Twenty of these are needed a year, one at each end of a robot's strapped-down battery, to keep it from sliding lengthwise. The battery weighs 2.5 kg, is 70 mm wide and can vary by 1.5 mm at each end; on a 20 degree slope it pushes with 8.4 N. Measured from its nominal end face and from the floor plate it stands on, the floor offers two M4 threads 16 mm out, 15 mm to each side of the centre line. Above 23 mm height the battery's rounded cap and its lead outlets stick out, and a fuse holder begins 38 mm from the end face. The place is damp.

The stop has to follow a battery whose length varies, so it is an angle with slotted holes: its face is pushed against the battery and then the screws are tightened. The slots are 4.5 mm wide and 8 mm long, which gives an M4 screw 2 mm of travel each way.

I cut it by laser from 2.28 mm 5052 aluminium and bend it once. The face is 20 mm high and stays 3 mm under the cap. With 8.4 N at its top edge, the stress at the bend is 8.4 x 20 / (50 x 2.28² / 6) = 4 MPa. The foot is 25 mm long, enough for the slots and short of the fuse holder. At 50 mm wide it has 10 mm of metal outside each screw's centre. Free corners are rounded to 3 mm and the piece is anodised black.

The model, in CadQuery:

```python
"""Battery stop. Set against the battery in its slots"""

import cadquery as cq

MEDIUM, MEDIUM_R = 2.28, 2.5
CLEAR = {2: 2.4, 2.5: 2.9, 3: 3.4, 4: 4.5, 5: 5.5, 6: 6.6, 8: 9}  # clearance holes
STOP_W, STOP_FOOT, STOP_H, STOP_HOLE, STOP_SLOT = 50, 25, 20, (15, 16), 8


def mirrored(points):
    return [(side * x, y) for side in (1, -1) for x, y in points]


stop = (
    cq.Workplane("YZ")
    .polyline(
        [
            (0, STOP_H),
            (0, 0),
            (STOP_FOOT, 0),
            (STOP_FOOT, MEDIUM),
            (MEDIUM, MEDIUM),
            (MEDIUM, STOP_H),
        ]
    )
    .close()
    .extrude(STOP_W / 2, both=True)
    .edges(cq.selectors.NearestToPointSelector((0, MEDIUM, MEDIUM)))
    .fillet(MEDIUM_R)
    .edges("|X and <Y and <Z")
    .fillet(MEDIUM_R + MEDIUM)
    .edges("|Z and >Y")
    .fillet(3)
    .edges("|Y and >Z")
    .fillet(3)
)

slots = (
    cq.Workplane("XY")
    .pushPoints(mirrored([STOP_HOLE]))
    .rect(CLEAR[4], STOP_SLOT)
    .extrude(MEDIUM)
    .edges("|Z")
    .fillet(2)
)

result = stop.cut(slots)
```
